We need the floor of a small robot arm's base cage, 1,000 a year. Take the arm's vertical axis as datum.

Six round posts, 6.4 mm across with 4-40 threads in their ends, stand on an 88.9 mm circle at 30°, 90°, 150°, 210°, 270° and 330°. The two at 30° and 330° stand on a 3.2 mm tray that lies on this piece; their screws pass through both. A 9 V block battery, 46 × 17.5 mm, lies loose between the posts. Underneath, six stick-on rubber feet, 8 mm across and 2.8 mm high, should sit as far out as they can, to resist tipping. For work at full reach the user screws the tray to the bench with two 3 mm screws.

The arm weighs 600 g and lifts 85 g. At full reach the posts bring down a tilting moment of 0.58 N m from any direction. It is used in classrooms and may fall off a bench. Keep within 110 mm across.

The load is small: 0.58 N m over six posts is at most 2 × 0.58 / (6 × 0.0445) = 4.3 N on one of them. What matters is surviving a fall and giving the feet a wide stance, so I choose 3.2 mm polycarbonate sheet, laser-cut, rather than acrylic, which would crack at the screws.

The arm can tip in any direction, so the outline is a plain circle. At 98.4 mm it leaves 3.1 mm of material outside the screw holes and carries the full face of each post. The feet fit between the posts with their centres 43 mm out, clear of the screw heads and still 2 mm inside the rim. They don't hold the arm at full reach: the line through two neighbouring feet lies 43 × cos 30° = 37 mm out, so arm and load, 0.685 kg or 6.7 N, resist only 6.7 × 0.037 = 0.25 N m of the 0.58 N m. Standing free, the arm would tip over there, so the tray must be screwed to the bench first.

The six holes are 3.3 mm for 2.84 mm screws. That play lets all six posts find their places between two plates. The middle stays whole, since the battery lies there.

The model, in CadQuery:

```python
"""Bottom disc."""

from math import cos, radians, sin
import cadquery as cq

SHEET = 3.2  # 1/8 inch polycarbonate
SCREW_CLEAR = 3.3
DISC_D = 98.4
POST_R = 44.45
POST_ANGLES = (90, 150, 210, 270)
TRAY_POST_ANGLES = (-30, 30)


def polar(radius, angle):
    return (radius * cos(radians(angle)), radius * sin(radians(angle)))


POSTS = [polar(POST_R, a) for a in POST_ANGLES]
TRAY_POSTS = [polar(POST_R, a) for a in TRAY_POST_ANGLES]

result = (
    cq.Workplane("XY")
    .circle(DISC_D / 2)
    .pushPoints(POSTS + TRAY_POSTS)
    .circle(SCREW_CLEAR / 2)
    .extrude(SHEET)
)
```
